We need the moving half of a drone arm's folding hinge, 480 a year. Measure x outward from the hinge pin and z up from the arm's axis, in mm.

The pin, 4 x 16, lies across at z −9.5, fixed in a tongue 8 wide with a 4.7 radius. Above it, the fixed half ends in a flat face at x 0. The arm folds 90° down, until a flat under the tongue, 5 from the pin, stops it. A rubber cord, 3 thick and 20 long, drags on the tongue so that a folded arm doesn't swing.

A union nut clamps the joint. Its bore is 30.4, then narrows at 45° from x 6.9 to a lip of 27.7 that ends at x 10. Behind the lip a skirt of 30.6 bore runs on to x 27. To free the hinge it moves back 18 in all, and it must stay captive.

The arm tube is carbon, 25 outside, 23 inside. Leads run through a bush of 9. Thrust is 24 N upward at x 220, outdoors.

Thrust gives 24 N x 220 mm = 5.3 N m, and the pin lies low, so the load closes the joint: the leaf's upper face presses on the fixed one with about 215 N at a 24.6 mm lever. I turn the leaf from 6061, because body, cone, tube socket and cable bore share one axis, and then mill the ears. It is anodised, since bare aluminium corrodes against a carbon tube outdoors.

The front is 30.2 mm across, just inside the nut, and a 45° shoulder drops to 27.5 mm for the nut to pull on. The tube is bonded 26.5 mm deep in a 25.1 mm bore. Four M2.5 cross holes near the mouth pin it. Their screws have button heads, 4.7 mm across and 1.4 mm high: they reach 30.3 mm across, so the nut's skirt passes over them, and they stop its lip after 18 mm.

The slot is 8.1 mm wide with a chamfered mouth. Its floor lies 5 mm from the pin and meets the tongue's flat at 90°. A 3 mm cross hole breaks into that floor and holds the rubber cord, squeezed 0.6 mm onto the tongue.

CAD program (FreeCAD, mm):

```python
"""Hinge leaf. Here x starts 13 mm inboard of the hinge pin, so the brief's x 0 is x 13; z 0 is the arm's axis."""

import math
import FreeCAD as App
import Part
from FreeCAD import Vector

X = Vector(1, 0, 0)
Y = Vector(0, 1, 0)
Z = Vector(0, 0, 1)
GLUE_GAP = 0.1  # on the diameter of every tube socket
PIN_SCREW = 2.5
PIN_PLAY = 0.03
LEAD_IN = 0.5


def polar(radius, angle):
    return radius * math.cos(math.radians(angle)), radius * math.sin(math.radians(angle))


def flipped(points, sx=-1, sy=1):
    return [(sx * p[0], sy * p[1]) for p in points]


def both_sides(half):
    """A closed outline from its right half."""
    return half + flipped(half)[::-1]


ARM_TUBE = (25, 23)
CABLE_BORE = 9
TUBE_R = (ARM_TUBE[0] + GLUE_GAP) / 2
CROSS = (Z, Y, -Z, -Y)
LOCK_TRAVEL = 18
HINGE_X, HINGE_Z, HINGE_R, HINGE_PIN, TONGUE_W = 13, -9.5, 15.1, (4, 16), 8  # fixed half and leaf both stay inside the union nut's thread crests
KNUCKLE_R = 4.7
KNUCKLE_TOP = 4.3
KNUCKLE_ROOM = 5
DRAG_CORD = (3, 20)  # squeezed 20 % onto the tongue, it keeps a folded arm from swinging
DRAG_CORD_AT = tuple(v + w for v, w in zip((HINGE_X, HINGE_Z), polar(KNUCKLE_R + 0.3 * DRAG_CORD[0], 20)))
LEAF_R, LEAF_CONE, LEAF_FLOOR, LEAF_MOUTH = 13.75, 20, 21, 47.5
SLEEVE_LIP = 23
LEAF_PINS = SLEEVE_LIP + LOCK_TRAVEL + 2.35  # their heads stop the union nut's lip
LEAF_OUT = [(HINGE_R, HINGE_X - KNUCKLE_R), (HINGE_R, LEAF_CONE), (LEAF_R, LEAF_CONE + HINGE_R - LEAF_R), (LEAF_R, LEAF_MOUTH - 0.3), (LEAF_R - 0.3, LEAF_MOUTH)]
LEAF_IN = [(TUBE_R + 0.3, LEAF_MOUTH), (TUBE_R, LEAF_MOUTH - 0.3), (TUBE_R, LEAF_FLOOR), (CABLE_BORE / 2, LEAF_FLOOR)]


def outline(points):
    """A face in the x-y plane from corners (x, y)."""
    corners = [Vector(x, y, 0) for x, y in points]
    return Part.Face(Part.makePolygon(corners + corners[:1]))


def turned(profile):
    """Revolves a half section of (radius, place along the x axis)."""
    return outline([(x, r) for r, x in profile]).revolve(Vector(0, 0, 0), X, 360)


def rod(place, way, d, length):
    return Part.makeCylinder(d / 2, length, Vector(*place), way)


def block(xs, ys, zs):
    return Part.makeBox(xs[1] - xs[0], ys[1] - ys[0], zs[1] - zs[0], Vector(xs[0], ys[0], zs[0]))


def either(half):
    return -half, half


def knuckle(way, y):
    """Side view of a hinge lug that reaches toward way: round about the pin, and flat on top and below."""
    def at(u, v):
        return Vector(HINGE_X + way * u, y, HINGE_Z + v)

    # the line under the lug aims at the round's -70 degree point and ends where it first meets the round
    u, v = polar(KNUCKLE_R, -70)
    du, dv = -1.7 - u, -KNUCKLE_ROOM - v
    t = -2 * (u * du + v * dv) / (du ** 2 + dv ** 2)
    below = at(u + t * du, v + t * dv)
    top = at(math.sqrt(KNUCKLE_R ** 2 - KNUCKLE_TOP ** 2), KNUCKLE_TOP)
    flats = Part.makePolygon([top, at(-7, KNUCKLE_TOP), at(-7, -KNUCKLE_ROOM), at(-1.7, -KNUCKLE_ROOM), below])
    nose = Part.Arc(below, at(KNUCKLE_R, 0), top).toShape()
    return Part.Face(Part.Wire(flats.Edges + [nose]))


def slot_mouth(half, tip):
    """Section of the lead-in at the mouth of a slot that opens toward -v."""
    return both_sides([(half + LEAD_IN, tip), (half, tip + LEAD_IN)])


half = TONGUE_W / 2 + 0.05
ears = knuckle(-1, 20).extrude(Y * -40)
ears = ears.fuse(block((HINGE_X, LEAF_MOUTH), either(20), either(20))).removeSplitter()

part = turned(LEAF_OUT + LEAF_IN + [(CABLE_BORE / 2, HINGE_X - KNUCKLE_R)])
part = part.common(ears)
part = part.cut(block((0, HINGE_X + KNUCKLE_ROOM), either(half), (-20, 0)))  # its floor meets the flat under the tongue, and stops the fold
part = part.cut(outline([(x, y) for y, x in slot_mouth(half, HINGE_X - KNUCKLE_R)]).extrude(Z * -20))
part = part.cut(rod((HINGE_X, -20, HINGE_Z), Y, HINGE_PIN[0] + PIN_PLAY, 40))
part = part.cut(rod((DRAG_CORD_AT[0], -20, DRAG_CORD_AT[1]), Y, DRAG_CORD[0], 40))
for way in CROSS:
    part = part.cut(rod((LEAF_PINS, 0, 0), way, PIN_SCREW, 20))

result = part.removeSplitter()
Part.show(result)
```
